Two battery packs, each 88 x 180 x 72 mm and 1.95 kg, ride side by side on top of a spraying drone's plastic tank, centred at x = ±44, y = -42 mm, and this piece carries them, on rubber pads of 86 x 180 x 1 mm glued to it, across an opening in the tank's flat top that reaches x = ±94 and from y = -126 to 78. The tank has M4 inserts at (±70, -139) and (±70, 90) that may be more than a millimetre out, mostly toward or away from their common centre, and it rises again in front of y = 110. Two 20 mm straps pass under the piece and round both packs at y = -90 and 6; landings reach 3 g, spray must drain away, and 2,000 are needed a year.

The packs press with 3.9 x 9.81 x 3 = 115 N in a hard landing. Carried only by the front and rear rims, 204 mm apart, a 2 mm plate bends with 3.2 N m, as the packs reach only from y = -132 to 48. A line that follows the slanted slots leaves about 70 mm of its width, so the stress there is 3,200 x 6 / (70 x 2²), about 70 MPa. 5052-H32 yields near 190 MPa and takes that easily.

Laser cutting suits a flat piece with many openings at 2,000 a year, and needs no die.

Twenty slanted slots save about 50 g. The pads close sixteen of them, so spray drains through the four at the front and the strap slots beside the packs. Straps go through slots at x = ±89, right beside the packs, so they pull straight down. These are 27 mm long for a 20 mm strap, and their edges are deburred so that they don't cut it. Further strap slots lie between and inside these.

The four screw slots, 7.5 by 5.2 mm, point at the pattern's centre, which is the way the inserts scatter. A rear tab has a 10 mm hole.

The model, in build123d:

```python
"""Battery plate."""

import math
from build123d import *

TANK_CLEAR, TRAY_SLOT = 5.2, 7.5  # room round the M4 screws for the scatter of the tank's inserts
TRAY_T, TRAY_HALF, TRAY_ENDS = 2, 100, (-150, 102)
TRAY_SCREWS = [(x, y) for x in (-70, 70) for y in (-139, 90)]
BATTERY = (88, 180, 72)
BATTERY_Y = -42
STRAP_Y = (-90, 6)
STRAP_W = 20


def level(z, down=False):
    return Plane((0, 0, z), x_dir=(1, 0, 0), z_dir=(0, 0, -1 if down else 1))


def outline(points, plane=Plane.XY, radius=0, inset=0):
    with BuildSketch(plane) as flat:
        clockwise = sum(Vector(a).cross(Vector(b)).Z for a, b in zip(points, [*points[1:], points[0]])) < 0
        Polygon(*(points[::-1] if clockwise else points), align=None)
        if inset:
            offset(amount=-inset, kind=Kind.INTERSECTION)
        if radius:
            fillet(flat.vertices(), radius)
    return flat.sketch


def radial_slots(length, width, points, z0, z1):
    """Slots that point at the middle of their pattern: they centre a piece however much a moulding shrinks."""
    middle = sum(map(Vector, points), Vector()) / len(points)
    with BuildSketch(level(z0)) as slots:
        for x, y in points:
            with Locations((x, y)):
                SlotOverall(length, width, rotation=math.degrees(math.atan2(y - middle.Y, x - middle.X)))
    extrude(slots.sketch, z1 - z0, mode=Mode.SUBTRACT)


rear, front = TRAY_ENDS
right = [(22, rear - 14), (36, rear), (TRAY_HALF, rear), (TRAY_HALF, front)]
with BuildPart() as plate:
    with BuildSketch():
        add(outline(right + [(-x, y) for x, y in reversed(right)], radius=8))
        with Locations(*[(x, y) for x in (0, *(side * (BATTERY[0] + step) for side in (-1, 1) for step in (1, -9))) for y in (*STRAP_Y, BATTERY_Y)]):
            SlotOverall(STRAP_W + 7, 4.5, rotation=90, mode=Mode.SUBTRACT)
        with Locations((0, rear - 2)):
            Circle(5, mode=Mode.SUBTRACT)
        for side in (-1, 1):
            with Locations(*[(side * 44, rear + 42 + 19 * k) for k in range(10)]):
                SlotOverall(60, 8, rotation=side * 22, mode=Mode.SUBTRACT)
    extrude(amount=TRAY_T)
    radial_slots(TRAY_SLOT, TANK_CLEAR, TRAY_SCREWS, 0, TRAY_T)

result = plate.part
```
